- One upright of a lift truck's fixed mast frame. The next frame rises in it on rollers.
- Rollers: 119.5 mm diameter, 38 mm wide, two per rail, 370 mm apart. A small side roller stands 1.7 mm proud of each roller's outer end and runs on the rail too.
- At full lift the upper roller's axis is 2,140 mm above the rail's foot. Each roller then presses with 26 kN, the two in opposite directions fore and aft. A chain pulls the rail's head up with 13 kN, 234 mm behind the roller line.
- The mast hangs on a 40 mm pin, 731 mm above the foot and 32 mm behind the roller line.
- An M16 bolt holds the foot, 282 mm up and 26 mm ahead of the roller line.
- Annual need: 200. Indoors, lightly greased.

A channel gives the rollers two tracks and the side rollers a third, on its web. S355 section, 160 x 60 mm with 20 mm walls, leaves 120 mm between the flanges: 0.5 mm of play on the roller.

The two roller forces make a couple of 26 x 0.37 = 9.6 kN·m, and the chain adds 13 x 0.234 = 3.0 kN·m. Both run down the rail to its pin. The section modulus is 184 cm³, so bending gives 69 MPa. Contact under the rollers is the harder duty, and wear of the unhardened track has to be tested.

The rail is sawn to 2,190 mm, so 50 mm of track remains above the upper roller's axis at full lift. Only two holes are needed, both in the web: 40 mm for the pin and an M16 thread for the foot bolt. The flanges stay unbroken along the whole track.

CAD program (CadQuery, mm):

```python
"""Near outer rail."""

import cadquery as cq

LEG_SECTION = (160, 60, 20)  # the rail's channel: depth, flange, wall
MAST_PIN_D = 40
MAST_BOLT_AT = (1026, 412)
MAST_PIN_AT = (968, 861)
OUTER_X = 1000
OUTER_Z = 130
OUTER_TOP = 2320


def channel(section, length):
    """Along z, its back on y = 0 and its flanges toward +y."""
    depth, flange, wall = section
    return (
        cq.Workplane("XY")
        .box(depth, flange, length, centered=(True, False, False))
        .cut(
            cq.Workplane("XY", origin=(0, wall, 0))
            .box(depth - 2 * wall, flange - wall, length, centered=(True, False, False))
        )
    )


s = -1

rail = channel(LEG_SECTION, OUTER_TOP - OUTER_Z)
for diameter, (x, z) in ((MAST_PIN_D, MAST_PIN_AT), (16, MAST_BOLT_AT)):
    rail = rail.cut(
        cq.Workplane("XZ")
        .center(s * (OUTER_X - x), z - OUTER_Z)
        .circle(diameter / 2)
        .extrude(-LEG_SECTION[2])
    )

result = rail
```
